- Stops a rotary-handle base set to off from being fitted over a breaker that is on, by landing on the toggle's end.
- Origin at the strip's pivot, a 10 mm journal with 2.8 mm between head and boss.
- The toggle crosses the strip's plane at x 45. It is 16 mm along x and 10 mm thick; its end stands at y +15 when on, −15 when off.
- A pin with a 5 mm tail, riveted in 66 mm from the pivot, is moved by the handle's linkage. It turns the strip to −8° at off, +8° at on and −10° at reset.
- When base and breaker agree, the toggle must pass freely, also while switching.
- Load: the fitter's push by hand.
- 30,000 a year, dry cabinet, 63 t press.

The strip has to cover one spot and leave the rest of the toggle's path open, so it becomes a bow that bridges the toggle. With the strip at −8°, a toggle that is on lies at about y 21 in the strip's own axes. The bow's bar runs from y 16 to 31 and catches it. At +8° the same toggle's nearest corner reaches only y 14.6, so it clears the bar by about 1.4 mm. Below the bar the bow is open from x 32 to 58, and there the toggle swings.

One flat blank does this. I use 2.5 mm S355, which leaves 0.3 mm of end play on the journal, pierced and blanked, then tumbled and zinc plated. The cut edge, holes included, is about 300 mm, some 31 t of press force. The pivot hole is 10.3 mm and the pin's hole 5.2 mm. The arms stay at least 15 mm wide and all corners have 5 mm radii.

CAD program (FreeCAD, mm):

```python
"""Blocking strip."""

import FreeCAD as App
import Part
from FreeCAD import Vector

SHEET = 2.5
PLAY = 0.3
RIVET_PLAY = 0.2
STRIP_L = 66
PIN_TAIL = 5
STRIP = [(-10, -10), (6, -10), (32, 16), (58, 16), (58, -8), (74, -8), (74, 31), (26, 31), (-10, 7)]  # at OFF its bow lands on a toggle that is on
PLATE_R = 5
SPINDLE_D = 10


def lever_blank(corners, holes, hole_d):
    """Blank of a lever with its spindle's hole at the origin, and its rivet holes."""
    outline = Part.makePolygon([Vector(x, y, 0) for x, y in [*corners, corners[0]]])
    plate = Part.Face(outline).extrude(Vector(0, 0, SHEET))
    uprights = [e for e in plate.Edges if e.BoundBox.ZLength > SHEET / 2]
    plate = plate.makeFillet(PLATE_R, uprights)
    plate = plate.cut(Part.makeCylinder((SPINDLE_D + PLAY) / 2, SHEET))
    for x, y in holes:
        plate = plate.cut(Part.makeCylinder((hole_d + RIVET_PLAY) / 2, SHEET, Vector(x, y, 0)))
    return plate


strip = lever_blank(STRIP, [(STRIP_L, 0)], PIN_TAIL)

result = strip
Part.show(result)
```
